A drone's beech pusher propeller is clamped against a flat 24 mm drive face by one nut on the motor's shaft, and friction there alone must carry 1.8 N m. The hub has an 8 mm bore and, in its rear face, a recess 18.5 mm across and 1.5 deep; from the floor of that recess the shaft's M6 by 1 thread reaches 13 mm to the rear. The nut has to be tightened with an ordinary open spanner, sits in the open air behind the hub, and 150 are needed a year.

First the clamp: with friction of 0.3 at a mean radius of 8.7 mm, 1.8 N m needs about 690 N. A plain M6 nut, 10 mm wide over an 8 mm bore, would rest on 28 mm² and press the beech with 25 MPa, enough to sink in and loosen. A flange 18 mm across rests on about 200 mm², so 3.4 MPa. It is 1.5 mm thick and lies flush in the recess.

Behind it a slim sleeve, 9 mm across, brings the length to 14 mm and covers the thread's end. Its last 6 mm have two flats for an 8 mm spanner, clear of the wood.

At the flats only 1 mm of wall is left outside the thread, which is why the alloy is 7075-T6.

The nut is turned and tapped from bar. The flats are milled while it still stands on its stub, then it is faced to length and anodised.

The part in build123d (millimetres):

```python
"""Propeller nut. A sleeve nut, M6 through, with two flats for an 8 mm spanner."""

from build123d import *

NUT_D, NUT_LONG, NUT_FLATS, NUT_FLAT_LONG = 9, 14, 8, 6
NUT_FLANGE_D, NUT_FLANGE = 18, 1.5  # the flange, sunk in the hub


def block(xs, ys, zs, mode=Mode.ADD):
    add(Solid.make_box(xs[1] - xs[0], ys[1] - ys[0], zs[1] - zs[0], Plane((xs[0], ys[0], zs[0]))), mode=mode)


def turned(profile, mode=Mode.ADD):
    """A profile of (radius, z), revolved about z."""
    with BuildSketch(Plane.XZ) as half:
        Polygon(*profile, align=None)
    revolve(half.sketch, Axis.Z, mode=mode)


def nut_profile():
    r = NUT_D / 2
    return [(3, 0), (NUT_FLANGE_D / 2, 0), (NUT_FLANGE_D / 2, NUT_FLANGE), (r, NUT_FLANGE), (r, NUT_LONG - 0.4), (r - 0.4, NUT_LONG), (3, NUT_LONG)]


with BuildPart() as nut:
    turned(nut_profile())
    for xs in ((NUT_FLATS / 2, NUT_D), (-NUT_D, -NUT_FLATS / 2)):
        block(xs, (-NUT_D, NUT_D), (NUT_LONG - NUT_FLAT_LONG, NUT_LONG), Mode.SUBTRACT)

result = nut.part
```
